This is the upper half of a drone's body skin. It keeps rain off the frame and electronics and carries no flight load. Datum: the body's vertical axis and the seam plane.

- Seam: the lower half has a 496 mm circle with four tapering noses on the diagonals. They are 96 mm wide at the circle and 42 mm at their ends, 306 mm out. Between the noses, four 5 x 5 mm strips are glued inside both halves and back the seam.
- Each nose surrounds a 35 mm tube, on a foam ring of 41 mm free diameter. A clamp starts at 308 mm.
- Lid: flat, 338 x 372 mm with 76 mm corners. Its gasket seats 85 mm up. Twelve M3 nuts with 6 mm bosses stand at (±157, ±54), (±51, ±174) and (±138.3, ±155.3).
- A hex key must come down through the top at radius 191 on each diagonal.
- Above 60 mm, stay within 260 mm of the axis, clear of the propellers.

Sun, rain, 0 to 40 °C. One per aircraft, 100 a year.

A large, light cover at 100 a year suits forming from sheet over one tool. I use ASA, which stands sun and rain, with a 1.5 mm wall, then trim it on a router and paint it.

Forming sets the shape. A shallow dome grows into the four noses, and an upright tub with rounded corners rises through it to the lid. The tub's sides lean 3° so the part leaves the tool, and all junctions are blended, by 6 to 8 mm outside.

The top is a lip 27 mm wide, 22 mm of it flat. It has room for gasket and nuts, and its opening still clears the hex key by about 3 mm at the corners. The twelve holes are 6.5 mm for the 6 mm bosses.

The noses end at 306 mm with a 39 mm bore, which squeezes the foam ring by 1 mm a side. The skin can slide there as it warms, and 2 mm remain to the clamp. The seam edge is trimmed back slightly for a 0.15 mm glue line between the halves.

The part in build123d (millimetres):

```python
"""Upper shell."""

import functools
import math
from build123d import *

LENS_R, LENS_H = 248, 84
TUB_X, TUB_Y, TUB_R, TUB_H = 346, 380, 80, 85
TUB_DRAFT, TUB_EDGE, TUB_BLEND, TUB_FOOT = 3, 5, 6, 20
NACELLE_FROM, NACELLE_AT, NACELLE_R, NACELLE_ARC, NACELLE_BLEND = 130, 183, 59, 200, 8
SHELL_WALL, NECK_R, NECK_END = 1.5, 21, 306
MOUTH_INSET, BOND_LINE = 27, 0.15
SCREW_INSET, LID_SCREW_X, LID_SCREW_Y = 16, 51, 54
M3_BOSS_HOLE = 6.5


def corners(x, y):
    return [(x, y), (-x, y), (-x, -y), (x, -y)]


def tub_outline(inset, mode=Mode.ADD):
    return RectangleRounded(TUB_X - 2 * inset, TUB_Y - 2 * inset, TUB_R - inset, mode=mode)


_diagonal = (TUB_R - SCREW_INSET) * math.sqrt(0.5) - TUB_R
LID_SCREWS = [*corners(TUB_X / 2 - SCREW_INSET, LID_SCREW_Y), *corners(LID_SCREW_X, TUB_Y / 2 - SCREW_INSET),
              *corners(TUB_X / 2 + _diagonal, TUB_Y / 2 + _diagonal)]


@functools.cache
def shell_body(wall, end):
    """Half of the body over the seam plane (z = 0), wall inside the skin: lens, four nacelles and the tub, blended."""
    with BuildPart() as nacelle:
        with BuildSketch() as profile:
            with Locations((NACELLE_AT, NACELLE_R - NACELLE_ARC)):
                Circle(NACELLE_ARC - wall)
            with Locations((NACELLE_AT, 0)):
                Rectangle(end - NACELLE_AT, NECK_R - wall, align=Align.MIN)
            with Locations((NACELLE_FROM, 0)):
                Rectangle(end - NACELLE_FROM, 2 * NACELLE_R, align=Align.MIN, mode=Mode.INTERSECT)
            fillet(profile.vertices().filter_by_position(Axis.Y, 1, NECK_R + 1).sort_by(Axis.X)[0], NACELLE_BLEND + wall)
        revolve(axis=Axis.X, revolution_arc=180)
    with BuildPart() as body:
        with BuildSketch(Plane.XZ):
            Ellipse(LENS_R - wall, LENS_H - wall)
            Rectangle(LENS_R, LENS_H, align=Align.MIN, mode=Mode.INTERSECT)
        revolve(axis=Axis.Z)
        with PolarLocations(0, 4, 45):
            add(nacelle.part)
        fillet([e for e in body.edges().filter_by(GeomType.BSPLINE) if e.center().Z > 1], NACELLE_BLEND + wall)
        with BuildSketch(Plane.XY.offset(TUB_H - wall)):
            tub_outline(wall)
        extrude(amount=TUB_FOOT + wall - TUB_H, taper=-TUB_DRAFT)
        fillet([e for e in body.edges(Select.NEW) if e.center().Z > TUB_FOOT + 1], TUB_BLEND + wall)
        fillet(body.faces().sort_by(Axis.Z)[-1].edges(), TUB_EDGE - wall)
    return body.part


def shell_half(body):
    with BuildPart() as shell:
        add(body(0, NECK_END))
        add(body(SHELL_WALL, NECK_END + 4), mode=Mode.SUBTRACT)
        Box(2 * NECK_END, 2 * NECK_END, BOND_LINE, mode=Mode.SUBTRACT)
    return shell.part


with BuildPart() as shell:
    add(shell_half(shell_body))
    with BuildSketch(Plane.XY.offset(TUB_H)):
        tub_outline(MOUTH_INSET)
    extrude(amount=-2 * SHELL_WALL, mode=Mode.SUBTRACT)
    with Locations(*[(x, y, TUB_H) for x, y in LID_SCREWS]):
        Hole(M3_BOSS_HOLE / 2, 2 * SHELL_WALL)

result = shell.part
```
